This is the lower end of an upright steam chamber. It holds the water that is boiled, and carries the heater's seat and three pipe sockets.

Datum: its lowest inside point, on the vessel's axis; x to the right, y to the rear.

- It joins a cylindrical shell of 350 mm bore at height 88 mm.
- Sockets 20 mm in diameter pass through it upright: the drain at 0, 0; the cut-out at -110, 0; the float switch at 30, -58.
- The heater's seat, 84 x 28 mm with round ends, passes through it at 0, 60, its length along x.
- It must empty through the drain.
- Pressure: up to 0.24 MPa from inside, at 134 °C, and a water test before delivery.
- The water's steam touches the load, so nothing may rust.
- 2,000 are needed each year.

A flat end won't do: at 2 mm thick it would see about 0.75 x 0.24 x 175² / 2² = 1,380 MPa. So the bottom is dished, drawn in a die from 2 mm stainless 304. At 2,000 a year the die is worth having.

The crown has an inside radius of 350 mm and the knuckle 35 mm. The knuckle is the most stressed zone of the plain head, at about 0.24 x 350 x 1.54 / (2 x 2) = 32 MPa, where 1.54 is the usual factor for this ratio of radii.

The crown reaches out to 155 mm from the axis. All openings end within 121 mm, so none cuts the knuckle. They are pierced after drawing, which would otherwise pull them out of shape, and leave 0.15 mm round each fitting for the weld.

Above the knuckle a straight wall of 20 mm keeps the weld to the shell away from the bend. The dish falls to the drain from all sides.

The part in CadQuery (millimetres):

```python
"""Bottom."""

from math import asin, cos, pi, sin
import cadquery as cq

BORE, WALL = 350, 2
CROWN, KNUCKLE, BOTTOM_H = 350, 35, 88
WELD_GAP = 0.3
SOCKET_D = 20
FLOAT_XY = (30, -58)
CUTOUT_XY = (-110, 0)
HEATER_Y = 60
SEAT_L = 84
SEAT_W = 28


def dish(d, crown, knuckle, height, grow=0):
    """The room inside a torispherical head with its pole at the origin, grown by a wall's thickness."""
    lean = asin((d / 2 - knuckle) / (crown - knuckle))
    turn_x, turn_z = d / 2 - knuckle, crown - (crown - knuckle) * cos(lean)
    top_r, turn_r = crown + grow, knuckle + grow
    mid = (lean + pi / 2) / 2
    return (
        cq.Workplane("XZ")
        .moveTo(0, -grow)
        .threePointArc(
            (top_r * sin(lean / 2), crown - top_r * cos(lean / 2)),
            (top_r * sin(lean), crown - top_r * cos(lean)),
        )
        .threePointArc(
            (turn_x + turn_r * sin(mid), turn_z - turn_r * cos(mid)),
            (d / 2 + grow, turn_z),
        )
        .lineTo(d / 2 + grow, height)
        .lineTo(0, height)
        .close()
        .revolve(360, (0, 0, 0), (0, 1, 0))
    )


BOTTOM_PORTS = [(0, 0), CUTOUT_XY, FLOAT_XY]
BOTTOM_FORM = (BORE, CROWN, KNUCKLE, BOTTOM_H)

sockets = (
    cq.Workplane("XY")
    .pushPoints(BOTTOM_PORTS)
    .circle((SOCKET_D + WELD_GAP) / 2)
    .extrude(BOTTOM_H, both=True)
)
seat = (
    cq.Workplane("XY")
    .center(0, HEATER_Y)
    .slot2D(SEAT_L + WELD_GAP, SEAT_W + WELD_GAP)
    .extrude(BOTTOM_H, both=True)
)

result = dish(*BOTTOM_FORM, WALL).cut(dish(*BOTTOM_FORM)).cut(sockets).cut(seat)
```
